- Closes the open underside of a hollow toy quadcopter arm and guards the gears that hang below it.
- Datum: the rotor's axis at the arm's underside, z up, x outward, y to the rear. The floor lies at z = -9.6, and at least 3 mm must stay free above it.
- Arm's outline at its underside: x from -25.3 to 12, y from -9.6 to 6.8, widening to 9.5 at the inner end. The front and rear walls, 0.7 mm thick, lie inside it, and the opening between them. A round barrel about the rotor's axis, 17.5 mm across, and a screw lug, 5.3 mm across at (9.3, 3.3), stand out behind; both are open below and must be covered too. A flange round the barrel, 19 mm across, closes from above what reaches past it.
- One cover serves a front and a rear arm. At the front one the hull cuts off the inner rear corner along a line from about (-25.4, -4.8) to (-21, 8.4), and the cover is fitted from below.
- Large gear: 13.1 mm across, z from -1.2 to -3.2; its hub reaches z = -4.5 and can drop another 0.2 mm.
- Small gear: 4.9 mm across at x = -8.35, down to z = -3.4.
- Screw bosses in the arm at (-18.4, -3.4) and (9.5, -0.2), for 1.4 x 4 mm screws with 2.7 mm heads.
- Air that has cooled the motor must leave here; the motor gives off 0.55 W of heat in hover, and at full throttle 1.0 W on a half-used cell and 1.4 W on a full one.
- 400,000 a year, on presses that fill no wall under 0.7 mm.

A flat lid can't clear gears that hang 4.7 mm below the arm, so a 0.7 mm plate carries a round pan with a small lobe for the pinion. The pan's floor lies 5.2 mm below the arm inside and 5.9 mm outside. The hub clears it by 0.5 mm at its lowest, and 3.7 mm stays free above the ground.

Moulded PP forms plate, pan and locating lips in one shot and gives rather than cracks when it hits the floor. The pan has 1° of draft and a rounded lower edge.

Two slots, 3 x 7 and 3 x 12 mm, open about 53 mm² for the air beside the pan. Two lips 5 mm long reach 1 mm up inside the arm's front and rear walls, with about 0.2 mm of play at each, and centre the cover between them before the screws go in. Its place along the arm and its angle come from the two screws. The outboard screw falls on the pan's edge, so the pan is recessed there for its head. The inner rear corner is cut back to pass the hull. At the rear arm no hull fills that corner, so the underside isn't closed there as the brief asks: a gap up to 3.8 mm wide stays open under the motor's leads. It is too narrow for a finger and lies 12 mm from the small gear. To close it, the hull's floor must run on under the rear arm as a tongue that fills the corner; the cover stays as it is and still serves both arms.

The model, in CadQuery:

```python
"""Right gear cover, as seen from the nose. Here z = 0 is the floor, 9.6 below the brief's datum; x and y are the brief's."""

import math
import cadquery as cq

WALL = 0.7  # of the PP mouldings
DRAFT, BORE_DRAFT = 1.0, 0.6
SCREW_HEAD_D = 2.7
FREE_HOLE = 1.6
ARM_Z = 9.6
ARM_FRONT = -9.6
ARM_ROOT, ARM_END = -25.3, 11
ARM_BACK = [(ARM_END, 2.5), (5, 6.8), (-14, 6.8), (ARM_ROOT, 9.5)]
END_CAP = 1.0
COVER_SCREWS = [(-18.4, -3.4), (9.5, -0.2)]
COVER_R, COVER_Z, COVER_LOBE = 9.6, 3.7, 3.5
COVER_CORNER = [(ARM_ROOT + 4.6, 8.4), (ARM_ROOT, -4.8)]  # cut back, so that the front covers drop past the hull
COVER_VENTS, COVER_VENT_W = [(-18.6, 3, 7), (-14.4, -1.2, 12)], 3  # x, y, length: the motor's cooling air leaves here
POD_SCREW = (9.3, 3.3)
POD_LUG_D = 5
MODULE = 0.3
PINION_TEETH = 14
GEAR_TEETH = 42
MESH_CLOSED = 0.05  # the small gear stands this much nearer to the large one than their pitch circles ask
MOTOR_X = MESH_CLOSED - MODULE * (PINION_TEETH + GEAR_TEETH) / 2


def lean(height, draft):
    return abs(height) * math.tan(math.radians(draft))


def post(x, y, z0, z1, d, draft=BORE_DRAFT):
    """A boss or core pin, d across at z0, that narrows toward z1."""
    foot = cq.Plane(origin=(x, y, z0), xDir=(0, 1, 0), normal=(0, 0, z1 - z0))
    cone = cq.Solid.makeCone(d / 2, d / 2 - lean(z1 - z0, draft), abs(z1 - z0))
    return cq.Workplane(obj=cone.moved(cq.Location(foot)))


def gear_pan(wall=0.0):
    x, y = COVER_SCREWS[1]
    top, bottom = ARM_Z + wall, COVER_Z + wall
    drum, lobe = [
        post(centre, 0, top, bottom, 2 * (r - wall), DRAFT).faces("<Z").edges().fillet(0.3 if wall else 0.6)
        for centre, r in ((0, COVER_R), (MOTOR_X, COVER_LOBE))
    ]
    head_room = post(x, y, COVER_Z - 1, top + 1, SCREW_HEAD_D + 0.45 + 2 * wall)  # room for a screw's head
    return drum.union(lobe).cut(head_room)


def make_right_gear_cover():
    # the plate closes the arm from below
    outline = [
        (ARM_ROOT, ARM_FRONT - 0.1),
        (ARM_END + END_CAP, ARM_FRONT - 0.1),
        (ARM_END + END_CAP, POD_SCREW[1]),
        *ARM_BACK[1:3],
        *COVER_CORNER,
    ]
    cover = (
        cq.Workplane("XY", origin=(0, 0, ARM_Z - WALL))
        .polyline(outline)
        .close()
        .extrude(WALL)
        .pushPoints([POD_SCREW])
        .circle(POD_LUG_D / 2 + 0.15)
        .extrude(WALL)
    )
    for x, y, length in COVER_VENTS:
        cover = cover.pushPoints([(x, y)]).slot2D(length, COVER_VENT_W, 90).cutBlind(WALL)

    cover = cover.union(gear_pan()).cut(gear_pan(WALL))

    lips = [(-15, ARM_FRONT + WALL + 0.5), (-11, ARM_BACK[1][1] - WALL - 0.45)]  # lips inside the arm's walls
    return (
        cover.copyWorkplane(cq.Workplane("XY", origin=(0, 0, ARM_Z)))
        .pushPoints(COVER_SCREWS)
        .hole(FREE_HOLE, 1.5 * WALL)
        .pushPoints(lips)
        .box(5, WALL, 1, centered=(True, True, False))
    )


result = make_right_gear_cover()
```
